Inside a robot's forearm, this part links elbow to wrist and carries the wrist's drive. Sizes are x from the elbow axis and z from the cover's underside. A collar, 69 mm across, sits on it at z = 18, with M3 threads and holes for two 3 mm dowels on a 31 mm radius. At x = 198 a wrist housing, 49 mm across, meets it from below at z = 8, with a 34 mm spigot up to 10.5. A flat 42 mm motor stands at x = 54.8, its face at z = 10.5 and its shaft down. One 6 mm belt runs at z = 5.3 to a countershaft at x = 110.7, which hangs from a bridge at z = 18; another runs at z = 14.4 to the wrist. Both need tightening. A 30 x 36 mm circuit board stands on M2.5 standoffs, centred on the elbow axis. An angle sensor's read head (M2) and a slip ring's tab (M2.5) are screwed down at x = 168.5, z = 18. The cover is a hood, an end cap behind the elbow and a lid below, all held by M2.5 screws. The cover leaves room from z = 2, tapering from 37 mm radius at the elbow to 23.5 mm at the wrist. A caught finger pulls with 136 N, 191 mm past the wrist. Indoors, 150 a year.

One belt runs low and one high, so a web between them can carry the motor, with a rib along each side for strength. I mill this from aluminium plate in two set-ups, from below and from above.

The ribs are 3 mm thick and 16 mm high. Near the elbow the caught finger gives 136 N x 0.356 m = 48 N m; over the two ribs' 256 mm³ that is about 190 MPa, against a yield of 276. Under the web the pockets end there in 12 mm corners, to spread the stress.

The web is 2.5 mm thick, thinned to 1.5 over the first belt. Its slots let the motor slide 1 mm each way to tighten that belt.

Under the web, from x = 158, solid metal ties the ribs together round the wrist housing. Four countersunk M3 screws between the ribs take the housing's moment there, and four M2 screws hold the thin ring in front.

CAD program (CadQuery, mm):

```python
"""Fore frame."""

import math
import cadquery as cq

PITCH = {2: 0.4, 2.5: 0.45, 3: 0.5, 4: 0.7, 5: 0.8, 6: 1, 8: 1}  # M8 is the fine thread
CLEAR = {2: 2.4, 2.5: 2.9, 3: 3.4, 4: 4.5, 5: 5.5, 6: 6.6}  # ISO 273 medium
COUNTERBORE = {2: 4.2, 2.5: 5, 3: 6, 4: 8, 5: 9.5, 6: 11}
SUNK = 2.24  # ISO 10642: head over thread diameter
LEAD_IN = 0.4
PRESS = 0.02


def polar(r, angles, centre=(0, 0)):
    return [(centre[0] + r * math.cos(math.radians(a)), centre[1] + r * math.sin(math.radians(a))) for a in angles]


def grid(xs, ys):
    return [(x, y) for x in xs for y in ys]


def both(*points):
    """Points and their mirror images across the middle plane."""
    return [(x, side * y) for x, y in points for side in (1, -1)]


def pitch_r(pitch, teeth):
    return pitch * teeth / (2 * math.pi)


def centres(pitch, large, small, teeth, width):
    """The distance between two pulleys at which an endless belt is taut."""
    r1, r2 = pitch_r(pitch, large), pitch_r(pitch, small)
    c = pitch * teeth / 2
    for _ in range(40):
        a = math.asin((r1 - r2) / c)
        c -= (2 * c * math.cos(a) + r1 * (math.pi + 2 * a) + r2 * (math.pi - 2 * a) - pitch * teeth) / (2 * math.cos(a))
    return c


FOREARM = 198
MOTOR_BELT, WRIST_BELT = (2, 72, 14, 102, 6), (3, 45, 15, 89, 6)
COLLAR_R = 39
JOINT_BOARD_HOLES = grid((-12, 12), (-15, 15))
TIP_R = 25.5
FORE_WALL = 2
BARREL_R = 24.5
END_CAP_TAB = 3
LID_SCREWS, END_CAP_SCREW, FORE_POSTS = both((-14, 22)), (-30, 0), both((78, 19), (146, 19))
FORE_FRAME_Z = (2, 18)
WEB_Z = (8, 10.5)
FORE_RIB = 3
HUB_BORE_R = 27.5
RIB_END, YOKE_X, ROOT_CORNER = FOREARM - 12, FOREARM - 40, 12  # under the web a solid yoke ties the ribs round the barrel, and they flare at their root
HUB_SCREWS, HUB_DOWELS = polar(31, (75, 150, 210, 285)), polar(31, (112.5, 247.5))
BOARD_WELL = ((-16.5, 16.5), (-19.5, 19.5), (6, FORE_FRAME_Z[1]))  # sinks the wrist's board, to leave room over its plugs
COUNTERSHAFT_X = FOREARM - centres(*WRIST_BELT)
WRIST_MOTOR_X = COUNTERSHAFT_X - centres(*MOTOR_BELT)
FLAT_MOTOR_SCREWS = polar(13, (60, 180, 300))
BRIDGE_SCREWS, BARREL_SCREWS, BARREL_SPIGOT = both((COUNTERSHAFT_X, 21)), polar(20, (30, 90, 270, 330)), 34
YOKE_SCREWS = polar(21, (138, 166, 194, 222))  # hold the barrel between the ribs, where the gripper's moment goes into the frame
WHEEL_HUB_D = 17
BELT_CEILING = 9
WRIST_TAB = polar(31, [198])[0]
WRIST_HEAD = (31, 162)


def moved(points, by):
    return [(x + by[0], y + by[1]) for x, y in points]


def level(z):
    return cq.Workplane("XY", origin=(0, 0, z))


def disc(d, z0, z1, at=((0, 0),)):
    return level(z0).pushPoints(list(at)).circle(d / 2).extrude(z1 - z0)


def block(x, y, z, r=0):
    """A block between two values on each axis, with upright corners of radius r."""
    body = level(z[0]).center(sum(x) / 2, sum(y) / 2).rect(x[1] - x[0], y[1] - y[0]).extrude(z[1] - z[0])
    return body.edges("|Z").fillet(r) if r else body


def from_above(body, z, points):
    """Places for holes that go down from that level."""
    return body.copyWorkplane(level(z)).pushPoints(points)


def from_below(body, z, points):
    """Places for holes that go up from that level."""
    plane = cq.Plane(origin=(0, 0, z), xDir=(1, 0, 0), normal=(0, 0, -1))
    return body.copyWorkplane(cq.Workplane(plane)).pushPoints([(x, -y) for x, y in points])


def tapped(places, d, depth):
    """Blind threads, with the core drilled deeper."""
    points = [p.toTuple() for p in places.vals()]
    core = round(d - PITCH[d], 2)
    body = places.hole(d, depth)
    return body.newObject([cq.Vector(*p) for p in points]).hole(core, depth + 3 * PITCH[d])


def slots(points, d, play, z0, z1):
    """Slots along x, with that much play each way."""
    return level(z0).pushPoints(points).slot2D(2 * play + d, d).extrude(z1 - z0)


def taper(x0, r0, x1, r1, z0, z1):
    """A link: two circles and the tangents between them."""
    a = math.asin((r0 - r1) / (x1 - x0))
    p, q = [(x + r * math.sin(a), r * math.cos(a)) for x, r in ((x0, r0), (x1, r1))]
    return (
        level(z0)
        .moveTo(*p)
        .lineTo(*q)
        .threePointArc((x1 + r1, 0), (q[0], -q[1]))
        .lineTo(p[0], -p[1])
        .threePointArc((x0 - r0, 0), p)
        .close()
        .extrude(z1 - z0)
    )


def fore_half(x):
    """Half the width between the frame's ribs."""
    a = math.asin((COLLAR_R - TIP_R) / FOREARM)
    return (COLLAR_R - FORE_WALL - 0.4 - FORE_RIB) / math.cos(a) - x * math.tan(a)


def fore_bay(start, lobes, z0, z1, end=FOREARM, root=3.3):
    """The room between the frame's ribs, less a lobe round each screw."""
    corners = [(start, -fore_half(start)), (end, -fore_half(end)), (end, fore_half(end)), (start, fore_half(start))]
    lobe_centres = [(x, y + math.copysign(8, y)) for x, y in lobes]

    def at_rib(e):
        c = e.Center()
        return start + 0.1 < c.x < FOREARM - 1 and abs(abs(c.y) - fore_half(c.x)) < 0.1

    return (
        level(z0)
        .polyline(corners)
        .close()
        .extrude(z1 - z0)
        .cut(level(z0).pushPoints(lobe_centres).slot2D(16 + 7, 7, 90).extrude(z1 - z0))
        .edges("|Z")
        .filter(at_rib)
        .fillet(3.3)
        .edges("|Z")
        .filter(lambda e: e.Center().x < start + 0.1)
        .fillet(root)
    )


low, high = FORE_FRAME_Z
web = WEB_Z[1] - WEB_Z[0]
wrist = (FOREARM, 0)
tab, head = moved([WRIST_TAB], wrist), polar(WRIST_HEAD[0], WRIST_HEAD[1:], wrist)
inset = FORE_WALL + 0.4

part = (
    taper(0, COLLAR_R - inset, FOREARM, TIP_R - inset, low, high)
    .cut(block((-40, END_CAP_SCREW[0] - 3.2), (-20, 20), FORE_FRAME_Z))
    .cut(block((-45, END_CAP_SCREW[0] + 4.5), (-7, 7), (low, low + END_CAP_TAB), 3.49999))  # takes the end cap's tab
    .cut(fore_bay(33, FORE_POSTS, low, WEB_Z[0], YOKE_X, ROOT_CORNER))
    .cut(fore_bay(33, FORE_POSTS[:2], low, BELT_CEILING, COUNTERSHAFT_X + 26, ROOT_CORNER))
    .cut(disc(2 * BARREL_R + 0.8, low, WEB_Z[0], [wrist]))
    .cut(block((RIB_END, FOREARM + 30), (-40, 40), (low, WEB_Z[0])))
    .cut(fore_bay(22, FORE_POSTS + BRIDGE_SCREWS, WEB_Z[1], high))
    .cut(disc(2 * HUB_BORE_R, WEB_Z[1], high))
    .cut(block((RIB_END, FOREARM + 30), (-40, 40), (WEB_Z[1], high)))
    .cut(block(*BOARD_WELL, 3.3))
    .union(disc(7, WEB_Z[1], high, tab + head))
    .cut(slots([(WRIST_MOTOR_X, 0)], 13, 1, *WEB_Z))
    .cut(slots(moved(FLAT_MOTOR_SCREWS, (WRIST_MOTOR_X, 0)), CLEAR[3], 1, *WEB_Z))
    .cut(disc(WHEEL_HUB_D + 4, *WEB_Z, [(COUNTERSHAFT_X, 0)]))
)

# A bore with a lead-in
spigot_d = BARREL_SPIGOT + 0.02
part = from_below(part, WEB_Z[0], [wrist]).cskHole(spigot_d, spigot_d + 2 * LEAD_IN, 90, web)

part = from_above(part, WEB_Z[1], moved(BARREL_SCREWS, wrist)).cskHole(CLEAR[2], SUNK * 2, 90, web)
part = from_above(part, WEB_Z[1], moved(YOKE_SCREWS, wrist)).cskHole(CLEAR[3], SUNK * 3, 90, web)
part = from_below(part, low, HUB_SCREWS).cboreHole(CLEAR[3], COUNTERBORE[3], 6, high - low)
part = from_above(part, high, FORE_POSTS).hole(CLEAR[2.5], high - low)
part = from_above(part, high, HUB_DOWELS).hole(3 - PRESS, 5.5)
part = from_above(part, WEB_Z[1], LID_SCREWS + JOINT_BOARD_HOLES).hole(2.5, WEB_Z[1] - low)
part = tapped(from_below(part, low + END_CAP_TAB, [END_CAP_SCREW]), 2.5, 6)
part = tapped(from_above(part, high, BRIDGE_SCREWS), 3, 6)
part = tapped(from_above(part, high, tab), 2.5, 6)
part = tapped(from_above(part, high, head), 2, 5)

result = part
```
